This plate is the floor of a power module. It takes heat from a soldered ceramic assembly to a heat sink and carries the module's housing.

Datum: centre of the sink face.
- Sink: two M5 screws at x = ±40 mm.
- On top, round each screw, stands a bush with a flange of 10.4 mm outside and 7.3 mm inside, pressing with up to 4 kN. All of the flange must bear.
- Ceramic assembly: soldered on top over x = -29.5 to 27.5 mm, 13 mm wide. Alumina, which shrinks less than copper on cooling.
- Housing: its recess is 91.1 × 18.1 mm inside, and it rests on the long edges outside a 15.6 mm wide room.
- Heat: 220 W, mostly from two 12 mm squares.
- Flat against the sink after soldering, never hollow.
- Mass: 50 g at most.
- 50,000 a year.

Heat has to spread from two small squares, so I take copper, nickel-plated for solder and against tarnish. At 3.04 mm thick it weighs 42 g; 4 mm would weigh 55 g, over the limit.

The length follows from the bushes. Their flanges reach 40 + 5.2 = 45.2 mm from the centre, and the plate ends at 45.25 mm. Each flange has 43 mm² of contact, so 4 kN gives 93 MPa on the copper. The width of 17.8 mm leaves 0.15 mm a side in the recess and a 1.1 mm ledge for the housing.

The outline is blanked. Only 2.1 mm of metal remains outside each 6.3 mm hole, so I drill the holes instead of piercing them. The plate is drawn flat, as it is in use. It is coined beforehand to a 2500 mm radius with its ends up, because the copper shrinks more than the alumina and pulls them down.

CAD program (FreeCAD, mm):

```python
"""Baseplate. Flat, as it is once the substrate is soldered on; it is made with a bow of 2500 mm radius, ends up."""

import FreeCAD as App
import Part
from FreeCAD import Vector

BASE_L, BASE_W, BASE_T, BASE_R = 90.5, 17.8, 3.04, 1.5
MOUNT_PITCH, MOUNT_D = 80, 6.3
MOUNTS = [(-MOUNT_PITCH / 2, 0), (MOUNT_PITCH / 2, 0)]

base = Part.makeBox(BASE_L, BASE_W, BASE_T, Vector(-BASE_L / 2, -BASE_W / 2, 0))
corners = [e for e in base.Edges if abs(e.CenterOfMass.z - BASE_T / 2) < 1e-6]
base = base.makeFillet(BASE_R, corners)
for x, y in MOUNTS:
    base = base.cut(Part.makeCylinder(MOUNT_D / 2, BASE_T + 2, Vector(x, y, -1)))

result = base
Part.show(result)
```
